A linear actuator folds into the side of an outdoor box through an opening in its wall. We need the recess behind that opening. Datum: wall's inner face, mid-length, floor's top. Millimetres.

1. Opening: −32 to 64 along, 40 to 274 up. The actuator and its motor fill −22 to 61 along.
2. The actuator's bracket sits 69 inboard, at 0 along and 68 up: four M5 on 45 x 36, and two 4 mm pegs at ±22.5 along. It pushes or pulls 1,000 N, level to nearly upright.
3. Wall screws at −48 and 80 along, 30 and 250 up. Floor screws 60 inboard, at −8 and 40.
4. The wall has 2 mm flanges, bent to 3 mm inside and reaching 30 inboard, at floor and deck; the deck is 290 up.
5. Rain enters, and leaves by a floor hole 44 inboard, 16 along. Electronics behind stay dry: sealant fills the laps on the wall, and a foam collar, 8 wide and 10 high, goes round the outside of the recess at floor and at deck.
6. A 20 mm cable hole, 34 inboard and 24 up, on the side away from the motor. A slit rubber grommet closes it round the cable.
7. 8,000 a year.

A hat section does most of this with four bends: a 24 mm flange on the wall at each side, two sides, and a back 69 mm in. It runs the full 290 mm from floor to deck, and with the foam collars round its ends and the grommet in its cable hole, rain stays inside it. I use 2 mm sheet, lasered and bent. When the actuator pulls level, the back alone would bend, so its four screws need a backing plate behind.

With the actuator upright, nearly all of the 1,000 N goes down or up. Screws in the thin wall shouldn't carry that alone, so a foot is turned in at the bottom of the back and screwed to the floor. It is the fifth bend and is made last. It ends 16 mm out from the back, short of the drain hole.

Both ends are notched to pass over the wall's flanges and their bend radii, with 0.2 mm of play. These notches, and the two slots of 2 x 6 mm that free the foot's bend, would let rain through to the electronics. The collars cover both, so the recess must not go out without them. The cable hole is in the side at −32. Galvanised steel with powder coat stands the wet.

The model, in build123d:

```python
"""Well. Hat section behind the side wall's window, from floor to deck; it takes the actuator's thrust, and rain drains out of it.

The origin is the middle of the box's footprint, on the ground. The brief's datum is at x = 274, y = 0, z = 60; inboard is toward -x, and along is y."""

import math
from build123d import *

CUT = Mode.SUBTRACT


def four(a, b, about=(0, 0)):
    """The corners of a rectangle, a and b to each side of its middle."""
    return [(about[0] + i * a, about[1] + j * b) for j in (-1, 1) for i in (-1, 1)]


PILOT = {2.2: 1.7, 2.9: 2.3, 4.2: 3.3}  # for thread-forming screws
CLEAR = {1.6: 1.8, 2: 2.2, 2.2: 2.5, 2.9: 3.2, 3: 3.4, 4: 4.5, 4.2: 4.6, 5: 5.5, 6: 6.6}
SHEET = 2
FOOT_HIGH = 58
FLOOR_Z = FOOT_HIGH + SHEET
WALL_X = 276
WALL_TOP = 350
WALL_FLANGE = 32
WELL_X, WELL_Y, WELL_FLANGE = 205, (-32, 64), 24  # recess that the actuator folds into
WELL_SCREWS = [(y, z) for y in (WELL_Y[0] - 16, WELL_Y[1] + 16) for z in (90, 310)]
WELL_FEET = [(WELL_X + 9, y) for y in (-8, 40)]  # its foot hands the actuator's thrust to the floor
WELL_LEAD = (240, 84)
GROMMET_HOLE = 20
PEG_HOLE = 4.1
CLEVIS_HIGH = 20
CLEVIS_SCREWS = four(22.5, 18)
CLEVIS_PEGS = [(-22.5, 0), (22.5, 0)]
TRUNNION = (WELL_X + CLEVIS_HIGH, 128)  # the actuator's rear pin, in its bracket


def level(z):
    return Plane.XY.offset(z)


def front(y):
    """Sketch plane with x and z as its axes; it looks toward -y."""
    return Plane.XZ.offset(-y)


def side(x):
    """Sketch plane with y and z as its axes; it looks toward +x."""
    return Plane.YZ.offset(x)


def outline(points, on=Plane.XY, r=0):
    """A polygon. A point's third number, or else r, rounds that corner."""
    with BuildSketch(on) as sketch:
        Polygon(*[p[:2] for p in points], align=None)
        for p in points:
            if radius := p[2] if len(p) > 2 else r:
                fillet(sketch.vertices().sort_by_distance((p[0], p[1], 0))[0], radius)
    return sketch.sketch


def plate(long, wide, r=0, on=Plane.XY, at=((0, 0),)):
    with BuildSketch(on) as sketch:
        with Locations(*at):
            if 2 * r >= min(long, wide):
                SlotOverall(max(long, wide), min(long, wide), rotation=90 * (wide > long))
            elif r:
                RectangleRounded(long, wide, r)
            else:
                Rectangle(long, wide)
    return sketch.sketch


def discs(d, at=((0, 0),), on=Plane.XY):
    with BuildSketch(on) as sketch:
        with Locations(*at):
            Circle(d / 2)
    return sketch.sketch


def beside(points, gap, closed=False):
    """The line that runs gap to the left of these points, with its corner radii changed to suit."""
    out, count = [], len(points)
    for k, p in enumerate(points):
        here = Vector(*p[:2])
        a = (here - Vector(*points[k - 1][:2])).normalized() if k or closed else None
        b = (Vector(*points[(k + 1) % count][:2]) - here).normalized() if k < count - 1 or closed else a
        a = b if a is None else a
        q = here + Vector(-a.Y - b.Y, a.X + b.X) * (gap / (1 + a.dot(b)))
        out.append((q.X, q.Y, *(max(r - math.copysign(1, a.cross(b).Z) * gap, 0.3) for r in p[2:])))
    return out


def strip(points, t, on=Plane.XY, r=None):
    """Section of a sheet of thickness t, bent to an inside radius of r, or else t. It lies to the left of the points."""
    middle = [(*p, (r or t) + t / 2) if 0 < k < len(points) - 1 else p for k, p in enumerate(beside(points, t / 2))]
    return outline(beside(middle, -t / 2) + beside(middle, t / 2)[::-1], on)


def holes(d, at, on, depth):
    extrude(discs(d, at, on), depth, mode=CUT)


def shifted(points, by):
    return [(p[0] + by[0], p[1] + by[1], *p[2:]) for p in points]


rim, (a, b), inner, bend, play = WALL_X - SHEET, WELL_Y, WALL_X - WALL_FLANGE - 0.5, 1.5 * SHEET, 0.2
with BuildPart() as well:
    extrude(strip([(rim, a - WELL_FLANGE), (rim, a), (WELL_X, a), (WELL_X, b), (rim, b), (rim, b + WELL_FLANGE)], SHEET, level(FLOOR_Z)), WALL_TOP - FLOOR_Z)
    for end, way in ((FLOOR_Z, 1), (WALL_TOP, -1)):  # it fits over the wall's flanges and their bends
        for x, high in ((inner, SHEET + play), (rim - 2.5 * SHEET, SHEET + bend + play)):
            extrude(plate(WALL_FLANGE, 200, 0, level(end), [(x + WALL_FLANGE / 2, 0)]), way * high, mode=CUT)
    extrude(plate(b - a - 20, 6 * SHEET, 0, side(WELL_X), [((a + b) / 2, FLOOR_Z)]), -SHEET, mode=CUT)
    extrude(strip([(WELL_X - SHEET, FLOOR_Z + 4 * SHEET), (WELL_X - SHEET, FLOOR_Z), (WELL_X + 16, FLOOR_Z)], SHEET, front(b - 12)), b - a - 24)
    holes(PILOT[4.2], WELL_FEET, level(FLOOR_Z), SHEET)
    holes(PILOT[4.2], WELL_SCREWS, side(rim), -SHEET)
    holes(CLEAR[5], shifted(CLEVIS_SCREWS, (0, TRUNNION[1])), side(WELL_X), -SHEET)
    holes(PEG_HOLE, shifted(CLEVIS_PEGS, (0, TRUNNION[1])), side(WELL_X), -SHEET)
    holes(GROMMET_HOLE, [WELL_LEAD], front(a), SHEET)

result = well.part
```
